Design the rear bearing plate of an actuator's gear train; it also carries the motor and the switch frame. Datum: output shaft axis, x right, y down, seen from the gear side.

From the gear side: flanged bushes of 13 mm at (0, 0), 8 mm at (25.98, -15) and 6 mm at (39.89, -0.08), and the end of a 3 mm axle at (25.47, 14.34). The shaft bush takes 100 N. A gear wheel 32.5 mm across, on the axis of the 6 mm bush, turns 2.5 mm from the plate.

From behind: a motor with a 10 mm pilot at (38.26, 20.04) and M3 screws at (51.76, 3.95) and (24.76, 36.13); a frame with M3 screws at (-14, 24.3) and (4, 24.3). A 4 mm pin slides through at (18.22, 10.96).

Casing posts: M3 screws at (51, -27), (-13, 36), (6, 36), (-22, -27); 3 mm pins at (51, -20), (-20, 36). The cover leaves x -45 to 57.5, y -34.5 to 42.5. Yearly need: 30,000.

The motor pilot and all the bushes belong to one gear train, so their seats should come from one tool set-up. I stamp the plate from 2.5 mm galvanised steel DX51D, 85 x 73 mm with 7 mm corners, and ream these holes and the locating-pin holes in one jig. Each reamed hole has a 0.3 mm chamfer on the gear side, where the bushes enter.

The motor and frame screws come from behind, and nuts on the gear side couldn't be held during assembly. Those four holes are tapped instead. In 2.5 mm sheet an M3 thread has five turns, so the stamping draws a 1.2 mm collar round each one and brings it to seven. The collar at (51.76, 3.95) stands over the gear wheel and clears it by 1.3 mm. The screw in it, an M3 x 5 through the motor's 1 mm ear, ends 0.3 mm beyond the collar and clears the wheel by 1 mm; an M3 x 6 would touch it.

The post screws pass through 3.4 mm holes, because the two pins do the locating. The sliding pin gets 0.3 mm of play.

CAD program (OpenSCAD, mm):

```openscad
// Deck.

$fn = 96;
eps = 0.01;

function polar(radius, angle, centre = [0, 0]) = centre + radius * [cos(angle), sin(angle)];

AXIS = [0, 0];
SHEET = 2.5;
DECK_X = [-28, 57];
DECK_Y = [-32, 41];
DECK_R = 7;
DECK_COLLAR = 1.2; // drawn round the tapped holes
DECK_SCREWS = [[51, -27], [-13, 36], [6, 36], [-22, -27]];
DECK_DOWELS = [[51, -20], [-20, 36]];
DOWEL_D = 3;
M3_CLEAR = 3.4;
SHAFT_BUSH = [10.02, 13, 16, 6.5];
LARGE_BUSH = [4, 8, 10, SHEET];
SMALL_BUSH = [3, 6, 8, SHEET];
LEAD_IN = 0.3;
STAGES = [[0.5, 10, 46], [0.6, 15, 53], [0.6, 13, 55], [1, 10, 50]];
SPAN = [for (stage = STAGES) stage[0] * (stage[1] + stage[2]) / 2];
THIRD = polar(SPAN[3], -30);
SECOND = polar(SPAN[2], 47, THIRD);
FIRST = polar(SPAN[1], 135, SECOND);
MOTOR = polar(SPAN[0], 24, FIRST);
PILOT_D = 10;
EAR_PITCH = 42;
EAR_ANGLE = -50;
MOTOR_SCREWS = [for (side = [1, -1]) polar(side * EAR_PITCH / 2, EAR_ANGLE, MOTOR)];
CAM_HIGH = 17;
NOSE_DOWN = 12.3;
BOARD_Y = CAM_HIGH + NOSE_DOWN;
FRAME_SCREWS = [for (x = [-14, 4]) [x, BOARD_Y - 5]];
RUNNING_PLAY = 0.3;
RELEASE = polar(8, 205, FIRST);
RELEASE_D = 4;

BEARING_HOLES = [[AXIS, SHAFT_BUSH[1]], [THIRD, LARGE_BUSH[1]], [SECOND, SMALL_BUSH[1]]];
DECK_REAMED = concat(
    BEARING_HOLES,
    [[MOTOR, PILOT_D + 0.05]],
    [for (place = concat([FIRST], DECK_DOWELS)) [place, DOWEL_D + 0.03]]
);
DECK_PUNCHED = concat(
    [[RELEASE, RELEASE_D + RUNNING_PLAY]],
    [for (place = DECK_SCREWS) [place, M3_CLEAR]]
);

module plate() {
    linear_extrude(SHEET)
        translate([DECK_X[0], DECK_Y[0]])
            offset(r = DECK_R)
                offset(delta = -DECK_R)
                    square([DECK_X[1] - DECK_X[0], DECK_Y[1] - DECK_Y[0]]);
}

module punched(diameter) {
    translate([0, 0, -DECK_COLLAR - eps])
        cylinder(h = DECK_COLLAR + SHEET + 2 * eps, d = diameter);
}

module reamed(diameter) {
    punched(diameter);
    translate([0, 0, -eps])
        cylinder(h = LEAD_IN + eps, r1 = diameter / 2 + LEAD_IN + eps, r2 = diameter / 2);
}

module collar() {
    translate([0, 0, -DECK_COLLAR])
        cylinder(h = DECK_COLLAR + SHEET / 2, d = 3 + SHEET);
}

module deck() {
    difference() {
        union() {
            plate();
            for (place = concat(MOTOR_SCREWS, FRAME_SCREWS))
                translate(place) collar();
        }
        for (hole = DECK_REAMED)
            translate(hole[0]) reamed(hole[1]);
        for (hole = DECK_PUNCHED)
            translate(hole[0]) punched(hole[1]);
        for (place = concat(MOTOR_SCREWS, FRAME_SCREWS))
            translate(place) punched(3);
    }
}

deck();
```
